- Job: the rotating top of a small drone motor. It joins shaft, magnet ring and propeller, and lets the motor's cooling air out upward.
- Datum: the face that the propeller stands on; depths go down from it.
- Shaft: press seat 5.24 mm, with a 7 mm collar that bears from below at 2 mm depth.
- Magnet ring: steel, bore 26.4, outside 28 mm, top face at 3 mm depth, bonded.
- Propeller: two opposite pegs, 4.3 mm, at 8.5 mm radius, reaching 2 mm down. Motors of the other hand use 7.5 mm, so that propellers can't be swapped.
- Below: coil ends up to 3.8 mm depth, within 10 mm radius.
- Around: a fixed housing, 29.7 mm inside.
- Loads: 0.045 N m peak, up to 21,500 rpm, outdoors in dry air.
- Number: 40,000 a year.

At 21,500 rpm the magnets must run true to the shaft, so the shaft's bore and the spigot for the ring should be cut in one chucking. Both can be reached from below. I turn the bell from 6061-T6 bar and anodise it black. A casting would still need both seats turned.

- The bore is 5.225 mm, measured after anodising: 0.015 under the shaft's seat, for the press fit. On the steel shaft that stresses the aluminium round the bore to about 200 MPa, and 6061-T6 yields at about 276. A 5.2 mm bore, 0.04 under the seat, would take it to over 500, so the bore would stretch and could leave the magnets out of true. The light press is enough, as the pegs take the propeller's torque.
- The spigot is 26.36 mm across and 1.2 mm deep, which leaves 0.04 mm for adhesive. A shoulder above it sets the ring's height.
- The roof is 2 mm thick, as the collar's position asks, and clears the coils by 1.8 mm.
- Six 4.5 mm vents lie at 8.5 mm radius. Two take the pegs, with 0.1 mm of play a side; four stay open for air, 64 mm² in all. At peak torque each peg pushes with 0.045 / 0.017 = 2.6 N.
- The 4 mm webs between the vents carry that easily.

CAD program (build123d, mm):

```python
"""Bell. z runs up from the face that the motor stands on; the brief's datum, the propeller's face, is at z = 17."""

import math
from build123d import *

DRAFT = 0.7
GLUE = 0.04
FLUX_BORE = 26.4
FLUX_Z = (7, 14)
BELL_D, BELL_SEAT, BELL_TOP, BELL_RIM = 28, 24, 17, 15
BELL_ROOF, BELL_POCKET, BELL_BORE, BELL_SPIGOT = 15, 24, 5.225, 1.2  # the bore is as anodised, 0.015 under the shaft's seat
VENT_R, VENT_D, VENTS = {1: 8.5, -1: 7.5}, 4.5, 6           # each hand has its own circle, so that no propeller fits the wrong motor


def section(points):
    """Half the section of a round piece, from (radius, z) points."""
    return Face(Wire.make_polygon([(r, 0, z) for r, z in points]))


def post(x, y, root, tip, d, draft=DRAFT):
    """A round boss or core pin along z, d across at its tip."""
    grown = d / 2 + abs(tip - root) * math.tan(math.radians(draft))
    at = Plane((x, y, root), z_dir=(0, 0, tip - root))
    return Solid.make_cone(grown, d / 2, abs(tip - root), at) if draft else Solid.make_cylinder(d / 2, abs(tip - root), at)


def hole(x, y, z0, z1, d):
    return post(x, y, z0, z1, d, 0)


turning = 1

spigot, pocket, low = (FLUX_BORE - GLUE) / 2, BELL_POCKET / 2, FLUX_Z[1] - BELL_SPIGOT
with BuildPart() as bell:
    revolve(section([(BELL_BORE / 2, BELL_ROOF), (pocket, BELL_ROOF), (pocket, low), (spigot - 0.3, low), (spigot, low + 0.3), (spigot, FLUX_Z[1]),
                     (BELL_D / 2, FLUX_Z[1]), (BELL_D / 2, BELL_RIM), (BELL_SEAT / 2, BELL_TOP), (BELL_BORE / 2, BELL_TOP)]), Axis.Z)
    with PolarLocations(VENT_R[turning], VENTS):
        add(hole(0, 0, low, BELL_TOP + 1, VENT_D), mode=Mode.SUBTRACT)

result = bell.part
```
